This pin is the axle of a spur's wheel and holds it in a forked shank. From the outward face, it passes through:

1. a decorative plate, 0.66 mm with its solder, hole 5.2 mm;
2. the near cheek, 3.2 mm, hole 5 mm;
3. a 3.6 mm slot with the wheel, 3.04 mm thick, bore 5.3 mm;
4. the far cheek, 3.2 mm, hole 3.5 mm.

The outward end is on show and may be at most 8.7 mm across, where a cut-out in the plate begins. The far end faces the horse and must be smooth. Fitting the pin must neither squeeze the fork onto the wheel nor tighten the wheel's bore. The wheel's rim takes 150 N, from behind or from the side. Wet, gritty outdoor use wears off any coating. A saddler must be able to remove the pin with hand tools. Quantity: 3,000 a year.

Because grit strips coatings, the pin is solid 304 stainless steel, turned from bar and polished. It is a rivet with a shoulder. The 4.9 mm journal is 7.46 mm long and ends against the inside of the far cheek, so setting the rivet clamps that cheek alone and the slot keeps its width.

A 3.4 mm tenon passes through the far cheek. Its end is drilled 2.2 mm hollow, so only a 5.3 mm² ring has to be rolled over. At about 650 MPa that takes 3.4 kN, or 182 MPa in the journal, below the yield of annealed 304, so the journal doesn't swell in the wheel. The rolled tail is a smooth ring, 5.4 mm across and 0.8 mm proud. Filing it off frees the pin.

The domed head is 8.5 mm across and 3.2 mm high. It covers the plate's hole and stays clear of the cut-out.

CAD program (CadQuery, mm):

```python
"""Rowel pin. A dome-headed shoulder rivet with a hollow end; with a length for the tail, as it is before setting."""

from math import radians, sqrt, tan
import cadquery as cq

SHANK_T = 10
SLOT_W = 3.6
NEAR_HOLE, FAR_HOLE = 5, 3.5  # in the cheeks, for the pin's journal and its tenon
JOURNAL_D, PIN_TENON_D, LEAD_IN = NEAR_HOLE - 0.1, FAR_HOLE - 0.1, 0.2
HEAD_D, HEAD_H, HEAD_RIM = 8.5, 3.2, 0.5
TAIL_D, HOLLOW_D, HOLLOW_L = 5.4, 2.2, 0.5  # the hollow tail rolls over at a force too low to swell the journal
DRILL_ANGLE = 118  # at the bottom of the hollow
OVERLAY_T = 0.61  # stock sheet
SOLDER = 0.05
DRILL_POINT = tan(radians(90 - DRILL_ANGLE / 2))  # the point's length to the drill's radius
GRIP = SHANK_T + SOLDER + OVERLAY_T
JOURNAL_L = GRIP - (SHANK_T - SLOT_W) / 2  # its shoulder holds the far cheek off the rowel
tail = None

journal, tenon, hollow = JOURNAL_D / 2, PIN_TENON_D / 2, HOLLOW_D / 2
dome_h = HEAD_H - HEAD_RIM
crown_r = ((HEAD_D / 2) ** 2 + dome_h**2) / (2 * dome_h)
crown_mid = (HEAD_D / 4, HEAD_H - crown_r + sqrt(crown_r**2 - (HEAD_D / 4) ** 2))

stem = (
    cq.Workplane("XZ")
    .moveTo(0, HEAD_H)
    .threePointArc(crown_mid, (HEAD_D / 2, HEAD_RIM))
    .lineTo(HEAD_D / 2, 0)
    .lineTo(journal, 0)
    .lineTo(journal, LEAD_IN - JOURNAL_L)
    .lineTo(journal - LEAD_IN, -JOURNAL_L)
    .lineTo(tenon, -JOURNAL_L)
    .lineTo(tenon, -GRIP)
)
if tail:
    end = (
        stem.lineTo(tenon, LEAD_IN - GRIP - tail)
        .lineTo(tenon - LEAD_IN, -GRIP - tail)
        .lineTo(hollow, -GRIP - tail)
    )
else:
    roll_r = (TAIL_D / 2 - hollow) / 2
    end = stem.lineTo(TAIL_D / 2, -GRIP).threePointArc((hollow + roll_r, -GRIP - roll_r), (hollow, -GRIP))

pin = (
    end.lineTo(hollow, HOLLOW_L - GRIP)
    .lineTo(0, HOLLOW_L - GRIP + hollow * DRILL_POINT)
    .close()
    .revolve(360, (0, 0, 0), (0, 1, 0))
)

result = pin
```
